A 40 kg target aircraft comes down under a parachute on grass or sand. This piece is what touches the ground first.

- Stations are millimetres aft of the tip of the propeller nut, heights are from the fuselage seam. The fuselage itself begins at station 228.
- The belly's outer face is 101 below the seam at station 560 and 124 at station 878. It curves up about 17 at 68 each side of the centre line.
- First contact must be near station 878, across the middle.
- Landing load: 6 kN upward near station 858, where a beam inside the belly backs it.
- A crushable filling goes between this piece and the belly, stations 680 to 876 and 36 each side. It needs about 10 of depth at its rear end.
- It must come off and be replaced after a hard landing, without harm to the belly.
- Outdoors, -10 to 55 °C. The tank's vent leaves the belly at station 298, so spilt petrol can run back over this piece.
- 150 a year, plus spares.

The piece has to be tough, cheap to replace and shaped to a curved belly. I thermoform it from polycarbonate, 4.5 mm thick, and paint it, edges too. Petrol cracks bare polycarbonate under stress, so the paint is a fuel-proof two-pack polyurethane of a kind made for this plastic, and scrapes are touched up before the next flight. One open mould gives the whole shape.

It is 318 mm long and 136 mm wide. The first 30 mm and a 10 mm margin along each side follow the belly closely, and these are the bond. They hold it in flight, yet can be peeled off.

Between the margins the sheet leaves the belly gradually, from nothing at station 590 to 10 mm at station 878. That hollow takes the crushable filling. With the wall, the rear edge stands about 14.5 mm under the belly, so it is the lowest place and meets the ground first. The slope ahead of it leaves the airflow no step in front but the sheet's own 4.5 mm edge. The rear is left open, which keeps the form free of undercuts.

The part in CadQuery (millimetres):

```python
"""Belly skid. Its step meets the ground first, 140 ahead of the balance point. It is bonded by its margins, and is peeled off and renewed with its
wedge after a hard landing"""

import math
import cadquery as cq

GLUE = 0.1
HULL = [(218, 56, 71, 44), (228, 66, 84, 55), (242, 75, 95, 65), (265, 82, 104, 73), (410, 98, 122, 87), (570, 111, 138, 98),
        (765, 120, 146, 112), (900, 120, 146, 121), (1060, 120, 146, 125), (1225, 120, 146, 121), (1365, 120, 146, 115),
        (1460, 118, 146, 111), (1590, 113, 137, 106), (1720, 107, 131, 99), (1880, 99, 125, 87), (2040, 90, 117, 74),
        (2200, 81, 107, 62), (2270, 78, 103, 58)]
FULLNESS, RIM_TURN = 2.3, 8  # the halves are superellipses, cut short at the seam for 3 degrees of draft
SKIRT = 14
WALL = 3.6
SKID, SKID_HALF_WIDTH, SKID_WALL = (560, 878), 68, 4.5
SKID_DROP, SKID_DROP_HALF_WIDTH = [(550, 0), (590, 0), (878, 10), (900, 11)], 58  # station, drop: its step is the lowest place of the belly


def between(rows, s):
    """A row at station s, on curves that pass through the given rows and never overshoot them."""
    rates = [[(v - u) / (b[0] - a[0]) for u, v in zip(a[1:], b[1:])] for a, b in zip(rows, rows[1:])]
    slopes = [rates[0], *([2 * p * q / (p + q) if p * q > 0 else 0 for p, q in zip(a, b)] for a, b in zip(rates, rates[1:])), rates[-1]]
    k = max(0, min(len(rows) - 2, sum(row[0] <= s for row in rows) - 1))
    h = rows[k + 1][0] - rows[k][0]
    t = (s - rows[k][0]) / h
    return [(1 + 2 * t) * (1 - t) ** 2 * a + t * (1 - t) ** 2 * h * p + t * t * (3 - 2 * t) * b + t * t * (t - 1) * h * q
            for a, b, p, q in zip(rows[k][1:], rows[k + 1][1:], slopes[k], slopes[k + 1])]


def oval(turn):
    c, s = math.cos(math.radians(turn)), math.sin(math.radians(turn))
    r = (abs(c) ** FULLNESS + abs(s) ** FULLNESS) ** (-1 / FULLNESS)
    return r * c, r * s


def hull_inside(s, turn, half):
    """A point inside the upper (1) or lower (-1) half; turn runs from 0 at the right seam to 180 at the left, each 1 past it."""
    wide, high, deep = between(HULL, s)
    (y, z), (rim_y, rim_z) = oval(90 + (turn - 90) * (1 - RIM_TURN / 90)), oval(RIM_TURN)
    return cq.Vector(s, wide * y / rim_y, half * (((high if half > 0 else deep) + 1) * (z - rim_z) / (1 - rim_z) - 1))


def hull_normal(s, turn, half):
    along = hull_inside(s + 0.1, turn, half) - hull_inside(s - 0.1, turn, half)
    around = hull_inside(s, turn + 0.1, half) - hull_inside(s, turn - 0.1, half)
    return (along.cross(around) * -half).normalized()


def hull_point(s, turn, half, off):
    """The same point on a surface that lies off further out, at the same station."""
    n = hull_normal(s, turn, half)
    return hull_inside(s, turn, half) + cq.Vector(0, n.y, n.z) * (off / (1 - n.x ** 2))


def arch(points, half):
    """A section of a former: a curve on a drafted skirt."""
    first, last = points[0], points[-1]
    feet = [cq.Vector(p.x, p.y + math.copysign(SKIRT / 12, p.y), first.z - half * SKIRT) for p in (last, first)]
    curve = cq.Edge.makeSpline(points, parameters=list(range(len(points))))
    return cq.Wire.assembleEdges([curve, *cq.Wire.makePolygon([last, *feet, first]).Edges()])


def bulge(half, seat, rows, half_width, off):
    """A cover's solid, off outside its inner face, which lies on the shell at its edges and stands off it in the middle."""
    def inside(s, turn):
        (rise,), p = between(rows, s), hull_point(s, turn, half, seat)
        return p + cq.Vector(0, 0, half * rise * max(0, 1 - (p.y / half_width) ** 2) ** 2)

    def point(s, turn):
        p = inside(s, turn)
        n = (inside(s + 0.1, turn) - p).cross(p - inside(s, turn + 0.1)).normalized() * half
        return p + cq.Vector(0, n.y, n.z) * (off / (1 - n.x ** 2))

    return cq.Solid.makeLoft([arch([point(s, turn) for turn in range(34, 147, 4)], half) for s in range(rows[0][0], rows[-1][0] + 1, 10)])


def skid(off):
    return cq.Workplane(obj=bulge(-1, WALL + GLUE, SKID_DROP, SKID_DROP_HALF_WIDTH, off))


def slab(x, z, half_width=200):
    """All the room between two stations and two heights."""
    return cq.Workplane(origin=(x[0], -half_width, z[0])).box(x[1] - x[0], 2 * half_width, z[1] - z[0], centered=False)


outside = skid(SKID_WALL)
inside = skid(0)
limit = slab(SKID, (-200, 0), SKID_HALF_WIDTH)

result = outside.intersect(limit).cut(inside)
```
